A robot's wrist has two motors that cross at right angles. This cover closes its rear half; a front half meets it in the middle plane.

From the pitch axis, which runs front to back, starting in the middle plane:
- Pitch motor: 80 mm across. Its 60 mm output turns and comes out at the rear, against an arm plate 41.5 mm back. With its cover the arm is 78 mm wide there and ends 35 mm below the axis, with corners rounded to 24 mm; it swings 90° each way.
- Yaw motor: axis crosswise, 90 mm below, 80 mm across. It reaches 48 mm to one side; on the other its 60 mm output ends at 31 mm, against the gripper.
- Frame: a web between the motors, rear edge 38.5 mm back, with M3 threads 45 mm below the axis, at 17 mm toward the yaw output and 27 mm away from it. Under the web, the yaw motor's bracket reaches 32 mm back.
- Above, a cross-piece's screws leave 43 mm from the axis.
- Nothing may rub as the joints turn. 100 a year.

There is little room: the motors' radius is 40 mm, and the arm leaves 43. So the cover follows both cylinders at a 42.5 mm outside radius, with a 2 mm wall and 0.5 mm of air inside. Its flat rear face lies at 40.5 mm, 1 mm clear of the arm plate, and its inner side rests on the web's edge. The yaw drum, 42.5 mm back, and the screws' button heads, about 42 mm back, stand past the plate's face, but the arm clears them: swung to 90°, its edge lies 39 mm below the axis, and the heads begin 42 mm below. On the way there its rounded corners reach 42.6 mm from the axis, but the heads lie to the sides, at least 45 mm from it.

Two drums that cross, joined by a waist, could be moulded without side cores, since this half draws along the pitch axis and its yaw opening is a notch in the edge. But 100 a year do not pay for a mould. Sintered PA12 needs none, and the black powder finish needs no paint that could rub off.

The two outputs come through openings of 63 mm, 1.5 mm clear all round. Two M3 screws go straight through the wall into the web, which is why I use 2 mm here and no posts. The edge stops 0.2 mm short of the middle plane, so the two halves never hold each other off their seats. Outer edges are rounded to 3.5 mm.

CAD program (FreeCAD, mm):

```python
"""Wrist back cover."""

import math
import FreeCAD as App
import Part
from FreeCAD import Vector

X, Y, Z = Vector(1, 0, 0), Vector(0, 1, 0), Vector(0, 0, 1)
CLEAR = {2.5: 2.9, 3: 3.4, 4: 4.5, 5: 5.5, 6: 6.6, 8: 9.0}
WALL = 2  # printed covers that are screwed through their wall
SEAM = 0.2  # half the gap between two covers

# the wrist's actuator
spline, length, flange = 60, 26.5, 3
coils, web, back_wall, standoff = 19, 2, 4.5, 11.5
BOARD_T = 1.6
CAP_H = 9.4
z_back = -flange - length  # the reducer's rear face
z_coils = z_back - web - 1
z_wall = z_coils - coils - 0.5
z_rear = z_wall - back_wall
z_board = z_rear - standoff - BOARD_T
z_end = z_board - CAP_H

HAND_Z = -90
HAND_X = 31
WRIST_R, WRIST_HALF, WRIST_FLAT, WRIST_COVER_SCREWS = 42.5, 40.5, 40.5, (-27, 17)
WRIST_FOOT = (32, 20)


def box(x, y, z):
    """A block between the limits x, y and z."""
    return Part.makeBox(x[1] - x[0], y[1] - y[0], z[1] - z[0], Vector(x[0], y[0], z[0]))


def both(half):
    return -half, half


def holes(points, way, d, depth):
    """Cylinders that start at the points and run along way."""
    return [Part.makeCylinder(d / 2, depth, Vector(*p), way) for p in points]


def outline(corners):
    """A face through square corners (point, radius)."""
    arcs = []
    for i, (p, r) in enumerate(corners):
        before = (corners[i - 1][0] - p).normalize()
        after = (corners[(i + 1) % len(corners)][0] - p).normalize()
        middle = p + (before + after) * (r * (1 - math.sqrt(0.5)))
        arcs.append((p + before * r, middle, p + after * r))
    edges = []
    for i, (start, middle, end) in enumerate(arcs):
        edges.append(Part.Arc(start, middle, end).toShape())
        edges.append(Part.LineSegment(end, arcs[(i + 1) % len(arcs)][0]).toShape())
    return Part.Face(Part.Wire(edges))


def prism(corners, way, radius):
    """An outline extruded along way, with the edges of both end faces rounded."""
    solid = outline(corners).extrude(way)
    rims = [e for e in solid.Edges
            if abs((e.Vertexes[1].Point - e.Vertexes[0].Point).dot(way)) < 1e-4]
    return solid.makeFillet(radius, rims)


def wrist_skin(i):
    """From the wrist's pitch axis."""
    r, step, half, back = WRIST_R - i, HAND_Z + WRIST_FLAT - 3.5 + i, WRIST_HALF - i, HAND_X + z_end - 2.5 + i
    first = prism([(Vector(-r, -half, step), 6 - i), (Vector(r, -half, step), 6 - i),
                   (Vector(r, -half, r), r - 0.5), (Vector(-r, -half, r), r - 0.5)],
                  Y * (2 * half), 3.5 - i)
    second = prism([(Vector(back, y, HAND_Z + z), r - 0.5) for y, z in ((-r, -r), (r, -r), (r, r), (-r, r))],
                   X * (HAND_X - 1.5 - i - back), 3.5 - i)
    foot = box((back + 0.3, HAND_X - 2 - i), both(WRIST_FOOT[0] + WALL + 0.5 - i), (HAND_Z, -WRIST_FLAT - 1.5 - i))
    return first.fuse(second).removeSplitter().fuse(foot).removeSplitter()


hole = spline + 3

cover = wrist_skin(0).cut(wrist_skin(WALL))
cover = cover.common(box(both(200), (SEAM, 100), both(200)))
for tool in (holes([(0, WRIST_HALF, 0)], -Y, hole, WALL)
             + holes([(HAND_X, 0, HAND_Z)], -X, hole, 4)
             + holes([(x, WRIST_HALF, HAND_Z / 2) for x in WRIST_COVER_SCREWS], -Y, CLEAR[3], WALL)):
    cover = cover.cut(tool)

result = cover.removeSplitter()
Part.show(result)
```
